Behind the waist of a picking robot, this cover hides the joint's drive; it turns with the torso, indoors, and 50 are needed a year. From the turning axis (x forward) and the floor, it fits round a plate of 299.9 x 273.9 mm with R69 corners at z 695 to 707, tapped M4 at z 701 on both flanks at x 6 and at the middle of the rear, above a fixed pedestal that ends at z 690. It meets the front cover, 753 mm high, at x 20, must clear a drive that reaches z 883 and a block of x ±60 by y ±122 that straddles the drive from z 741, rises through the cover's top to z 901 and tilts forward only, about a cross axis at x 0, z 795, and has the torso's floor above it at z 945.

The shape is a deep shell with R72 corners, a roof and a sloping front edge. Sheet would need several welded pieces, and 50 a year don't pay for a mould, so it is printed in PA12 and painted.

The wall is 3 mm, enough to sink the M4 heads flush. It starts at z 695, 5 mm above the pedestal that doesn't turn, and ends at 894.5, above the drive and well below the torso.

The roof has an opening 250 mm wide that reaches back to x -70. That leaves 3 mm at each side of the tilting block and 10 mm behind it; at this height the block only moves forward, away from the rear edge. Its foot, below the tilting axis, swings back to x -81 at most, 69 mm short of the rear wall, and the flanks stand 15 mm off its sides. The opening is free toward the front, so the cover slides off backward without the torso being moved. The flanks slope down to the front cover's 753 mm. Outer top edges are rounded to R10.

The part in build123d (millimetres):

```python
"""Turret cover rear."""

import math
from functools import cache
from types import SimpleNamespace
from build123d import *

CLEAR = {2.5: 2.9, 3: 3.4, 4: 4.5, 5: 5.5, 6: 6.6, 8: 9, 12: 13}
SUNK_HEAD = 2.24  # ISO 10642: head over thread
SLAB_Z = 190
SLAB_T = 20
SLAB_TOP = SLAB_Z + SLAB_T
PEDESTAL_TOP = 690
PEDESTAL_R = 72
PEDESTAL = SimpleNamespace(z=(SLAB_TOP, PEDESTAL_TOP), rear=(172, 153), front=(153, 153), side=(153, 140), r=PEDESTAL_R)
TURN_SEAT, PLATE_T = 665, 12
TURRET_Z, TURRET_TOP, TURRET_LIP, TURRET_WALL, TURRET_SEAM_X = 695, 894.5, 753, 3, 20
TURRET_NOTCH = [(-40, TURRET_TOP), (-14, TURRET_LIP)]
TURRET_SCREWS_X = (6, 38)
CHEEK_Y = 106
CHEEK_T = 16
BIG = SimpleNamespace(  # size 40 strain-wave unit with a 115 x 25 frameless motor, for body turn and waist
    flange=175, flange_t=14, pcd=158, n=8, body=140, depth=40, out_z=30, out_d=118, out_pcd=88, bore=46, input_d=64, input_z=-48, input_pcd=55,
    motor=(115, 25, 7, 88, 72), stack_top=-56, can_d=138, can_pcd=127, can_end=-97, can_wall=7, shaft=40, shaft_bore=32, shaft_end=-134,
    liner=30, ratio=160)
HIGH = (Align.CENTER, Align.CENTER, Align.MAX)


def facing(origin, z, x=None):
    """A place whose z axis points along z."""
    return Plane(origin, x_dir=x, z_dir=z).location


def drill(places, d, depth, above=0.0):
    """Holes that go in against each place's z axis."""
    with Locations(*[at * Pos(0, 0, above) for at in places]):
        Cylinder(d / 2, depth + above, align=HIGH, mode=Mode.SUBTRACT)


def countersink(places, m, depth):
    drill(places, CLEAR[m], depth)
    with Locations(*places):
        Cone(CLEAR[m] / 2, SUNK_HEAD * m / 2, (SUNK_HEAD * m - CLEAR[m]) / 2, align=HIGH, mode=Mode.SUBTRACT)


def block(x, y, z, mode=Mode.ADD):
    """A box between two values on each axis."""
    with Locations((sum(x) / 2, sum(y) / 2, sum(z) / 2)):
        Box(abs(x[1] - x[0]), abs(y[1] - y[0]), abs(z[1] - z[0]), mode=mode)


def rounded_edges(corners, closed):
    """Lines and arcs through (x, y, radius) corners."""
    points, edges, stops = [Vector(c[0], c[1]) for c in corners], [], []
    for k, (b, corner) in enumerate(zip(points, corners)):
        r = corner[2] if len(corner) > 2 and (closed or 0 < k < len(points) - 1) else 0
        u, v = (points[k - 1] - b).normalized(), (points[(k + 1) % len(points)] - b).normalized()
        half = math.acos(max(-1, min(1, u.dot(v)))) / 2
        stops.append((b + u * (r / math.tan(half)), b + (u + v).normalized() * (r / math.sin(half) - r), b + v * (r / math.tan(half))) if r else (b, None, b))
    for k, (start, middle, end) in enumerate(stops):
        if middle is not None:
            edges.append(Edge.make_three_point_arc(start, middle, end))
        if closed or k < len(stops) - 1:
            edges.append(Edge.make_line(end, stops[(k + 1) % len(stops)][0]))
    return edges


def outline(*corners):
    """A flat face through (x, y) or (x, y, radius) corners, looking up."""
    area = sum(a[0] * b[1] - a[1] * b[0] for a, b in zip(corners, [*corners[1:], corners[0]]))
    return Face(Wire(rounded_edges(corners if area > 0 else corners[::-1], True)))


def rounded_box(length, width, r, x=0.0, y=0.0):
    return outline(*[(x + sx * length / 2, y + sy * width / 2, r) for sx, sy in ((1, 1), (-1, 1), (-1, -1), (1, -1))])


def on_level(z, face):
    return Pos(0, 0, z) * face


TURRET_PLATE_Z = TURN_SEAT + BIG.out_z
TURRET = SimpleNamespace(length=2 * PEDESTAL.front[1], width=2 * PEDESTAL.side[1])


def turret_plan(inset):
    return rounded_box(TURRET.length - 2 * inset, TURRET.width - 2 * inset, PEDESTAL_R - inset)


def turret_screws(half):
    z, x = TURRET_PLATE_Z + PLATE_T / 2, TURRET_SCREWS_X[half == "front"]
    s = 1 if half == "front" else -1
    return [facing((x, hand * TURRET.width / 2, z), (0, hand, 0)) for hand in (1, -1)] + [facing((s * TURRET.length / 2, 0, z), (s, 0, 0))]


@cache
def make_turret_cover(half):
    (x0, z0), (x1, z1) = TURRET_NOTCH
    top = TURRET_TOP if half == "rear" else TURRET_LIP
    with BuildPart() as cover:
        extrude(on_level(TURRET_Z, turret_plan(0)), top - TURRET_Z)
        fillet(cover.edges().group_by(Axis.Z)[-1], 10 if half == "rear" else 5)
        chamfer(cover.edges().group_by(Axis.Z)[0], 1.2)
        with BuildPart(mode=Mode.SUBTRACT) as room:
            extrude(on_level(TURRET_Z, turret_plan(TURRET_WALL)), top - TURRET_WALL - TURRET_Z)
            fillet(room.edges().group_by(Axis.Z)[-1], 7 if half == "rear" else 2)
        if half == "rear":
            extrude(Plane.XZ * outline((-200, 600), (TURRET_SEAM_X - 0.2, 600), (TURRET_SEAM_X - 0.2, z1), (x1, z1, 30), (x0, z0 + 2), (-200, z0 + 2)), 200, both=True, mode=Mode.INTERSECT)
            extrude(on_level(z0 - 20, rounded_box(140, 2 * (CHEEK_Y + CHEEK_T + 3), 8)), 30, mode=Mode.SUBTRACT)  # way for the tilting block
        else:
            block((TURRET_SEAM_X + 0.2, 200), (-200, 200), (600, 900), Mode.INTERSECT)
            extrude(on_level(top - 10, turret_plan(7)), 20, mode=Mode.SUBTRACT)
        countersink(turret_screws(half), 4, 5)
    return cover.part


result = make_turret_cover('rear')
```
